Two of these rings, alike and face to face, set the ends of a sprinkler's sweep; the owner turns each by hand with at most 25 N, wet or dry, and it must then hold 0.13 Nm. From the faces' common plane (z = 0) and the ring's grip (0°), each has 3 mm of a fixed ASA hub, 21 mm across with 48 vee teeth 0.6 mm deep, and 9.8 mm of depth further out. A fixed post, 18.5 to 22.5 mm in radius and 30° wide, must let the grip travel from -7.5° to 52.5°; a like lug on the drum, opposite, must be stopped 10° past the grip. Just before that the ring must tilt a 3.7 mm lever from 15° on one side of upright to 14.5° on the other, touching it at z = 0; its pivot is in line with the lug, 15.5 mm off the axis and 14.1 mm below the plane. Sun and grit; 600,000 a year.

The ring is a 3 mm web with a deep ribbed rim, moulded in ASA for the sun. Everything in it, slots and springs included, lies along the pull.

Two arms cut from the web carry teeth that click on the hub in 7.5° steps. Each is 2.6 mm thick and 15.5 mm long and is preloaded by 0.25 mm. A click bends it 0.85 mm, a strain of 3 × 2.6 × 0.85 / (2 × 15.5²) = 1.4%. The arms stand 1.9 mm off the hub, so that dry friction hardly draws them into its teeth, and their roots are rounded. I estimate about 8 N at the tab wet and up to 19 N dry. Ring and hub are both ASA, so a life test must watch the teeth.

One slot's end trips the lever, and the next stops the lug. The trip face is relieved below z = 0, so both rings meet the lever at the same height. The tab stands 8.5 mm above the rim and spans both rings.

CAD program (FreeCAD, mm):

```python
"""Sweep ring. The two rings are alike and lie face to face at z = 0. One slot's end trips the lever, the next stops the drum's lug; two pawls, drawn free, click on the hub and slip at about 8 N on the tab. Their arms stand off the hub, so that neither is drawn into its teeth when they are dry."""

import FreeCAD as App
import Part
from FreeCAD import Vector
from math import asin, atan2, cos, degrees, radians, sin, tan

PLAY = 0.2
TUBE_DRAFT = 0.55
PRELOAD = 0.25
VALVE_Y = -15.5
LEVER_Z = 36.5
LEVER_D = 4
LEVER_TILT = 15
RING_Z = 50.6
RING_W = 9.6
RING_R = 26.2
RING_IN = 24.1
RING_RIBS = 137
RING_PLAIN = 10
TAB_H = 8.5
WEB_T, TAB_MIN, TAB_MAX, OVERRUN, POST_R, POST_T, POST_HALF = 3, -7.5, 52.5, 10, 20.5, 4, 15
SWEEP = TAB_MAX + OVERRUN  # the drum's lug meets a ring OVERRUN past its tab
HUB_R = 10.5
CLICK = 0.6
PAWL_R = 12.4
PAWL_T = 2.6
PAWL_SPAN = 65
PAWL_TIPS = (210, 22.5)
AXIS = (Vector(0, 0, 0), Vector(0, 0, 1))


def polar(r, angle):
    return r * cos(radians(angle)), r * sin(radians(angle))


def face(points):
    """Flat face inside a closed outline."""
    return Part.Face(Part.makePolygon(points + points[:1]))


def sector(r0, r1, start, end):
    """Part of a ring, as thick as the web; angles from +Y."""
    section = face([Vector(r0, 0, -WEB_T), Vector(r1, 0, -WEB_T), Vector(r1, 0, 0), Vector(r0, 0, 0)])
    return section.revolve(*AXIS, end - start).rotated(*AXIS, 90 + start)


def drafted(r, length):
    """What is left of a radius after that length of the least draft."""
    return r - length * tan(radians(TUBE_DRAFT))


arm = RING_Z - LEVER_Z
trip = 180 + OVERRUN + 0.5 - degrees(atan2(arm * tan(radians(LEVER_TILT)), -VALVE_Y) + asin(drafted(LEVER_D / 2, arm) / VALVE_Y))

profile = [(HUB_R + PLAY, 0), (HUB_R + PLAY, -WEB_T), (RING_IN - 0.15, -WEB_T), (RING_IN, -RING_W), (RING_R - 0.1, -RING_W), (RING_R + 0.05, -1.2), (RING_R + 0.5, -1), (RING_R + 0.5, 0)]
ring = face([Vector(x, 0, z) for x, z in profile]).revolve(*AXIS, 360)
corner = [
    e for e in ring.Edges
    if isinstance(e.Curve, Part.Circle) and abs(e.Curve.Radius - (RING_IN - 0.15)) < 0.001
]
ring = ring.makeFillet(0.8, corner)  # where the web meets the rim

# square ribs, edge outwards, narrowing downwards
half = 0.45 * cos(radians(45))
half_end = half - 7 * tan(radians(0.6))
rib = (
    Part.makeWedge(-half, 0, -half, -half_end, -half_end, half, 7, half, half_end, half_end)
    .rotated(Vector(0, 0, 0), Vector(1, 0, 0), -90)
    .rotated(*AXIS, 45)
    .translated(Vector(RING_R, 0, -0.9))
)
pitch = (360 - 2 * RING_PLAIN) / (RING_RIBS - 1)
ring = ring.multiFuse([rib.rotated(*AXIS, 90 + RING_PLAIN + i * pitch) for i in range(RING_RIBS)])

start, stop, r0, r1 = 180 - TAB_MAX - SWEEP - POST_HALF - 4, 180 + OVERRUN, POST_R - POST_T / 2 - 0.6, POST_R + POST_T / 2 + 0.4
slots = [
    sector(-VALVE_Y - 2.5, -VALVE_Y + 2.5, start, trip),
    sector(r0, r1, start, stop + POST_HALF),
    sector(r0, r1, -TAB_MAX - POST_HALF, POST_HALF - TAB_MIN),
]
for tip in PAWL_TIPS:
    way = 1 if tip > 180 else -1
    slot = sector(HUB_R, PAWL_R + PAWL_T + 1.4, *sorted((tip - way * 11, tip + way * PAWL_SPAN)))
    slot = slot.cut(sector(PAWL_R, PAWL_R + PAWL_T, *sorted((tip - way * 4, tip + way * (PAWL_SPAN + 1)))))
    roots = []
    for r in (PAWL_R, PAWL_R + PAWL_T):
        root = Vector(*polar(r, 90 + tip + way * PAWL_SPAN), -WEB_T / 2)
        roots.append(min(slot.Edges, key=lambda e: e.CenterOfMass.distanceToPoint(root)))
    slots.append(slot.makeFillet(0.8, roots))
for slot in slots:
    ring = ring.cut(slot)

# the pawls' teeth
points = [(0, HUB_R - CLICK - PRELOAD), (1.3, HUB_R + 0.5), (1.3, PAWL_R), (0.7, PAWL_R + 1), (-0.7, PAWL_R + 1), (-1.3, PAWL_R), (-1.3, HUB_R + 0.5)]
tooth = face([Vector(x, y, 0) for x, y in points]).extrude(Vector(0, 0, -WEB_T))
for tip in PAWL_TIPS:
    ring = ring.fuse(tooth.rotated(*AXIS, tip))

# relieved, so that both rings meet the lever at z = 0
points = [(0.5, 0), (0, 0), (-1, -WEB_T), (0.5, -WEB_T)]
relief = (
    face([Vector(x, -VALVE_Y + 2.45, z) for x, z in points])
    .extrude(Vector(0, -2 * 2.45, 0))
    .rotated(*AXIS, trip)
)
ring = ring.cut(relief)

points = [(RING_R - 0.5, 0), (RING_R - 0.5, -RING_W), (RING_R + TAB_H, 0.6 - RING_W), (RING_R + TAB_H, RING_W - 0.6), (RING_R + 1.1, RING_W), (RING_R + 0.9, 0)]
outline = face([Vector(-2, y, z) for y, z in points]).extrude(Vector(4, 0, 0))
tips = [
    e for e in outline.Edges
    if e.CenterOfMass.y > RING_R + TAB_H - 0.01 and abs(e.CenterOfMass.x) < 0.01
]
outline = outline.makeChamfer(1.5, tips)


def tab_section(z):
    """Rounded section of the tab, drafted away from z = 0."""
    r = 1 - abs(z) * tan(radians(0.7))
    x, y, middle = 3.4 / 2 - 1, (TAB_H + 0.2) / 2 - 1, RING_R + TAB_H / 2 - 0.2
    centres = [(x, middle + y), (-x, middle + y), (-x, middle - y), (x, middle - y)]
    arcs = [
        Part.makeCircle(r, Vector(cx, cy, z), Vector(0, 0, 1), 90 * i, 90 * (i + 1))
        for i, (cx, cy) in enumerate(centres)
    ]
    edges = []
    for arc, following in zip(arcs, arcs[1:] + arcs[:1]):
        edges += [arc, Part.makeLine(arc.Vertexes[-1].Point, following.Vertexes[0].Point)]
    return Part.Wire(edges)


drafted_tab = Part.makeLoft([tab_section(z) for z in (-RING_W, 0, RING_W)], True, True)
tab = outline.common(drafted_tab)

result = ring.fuse(tab).removeSplitter()
Part.show(result)
```
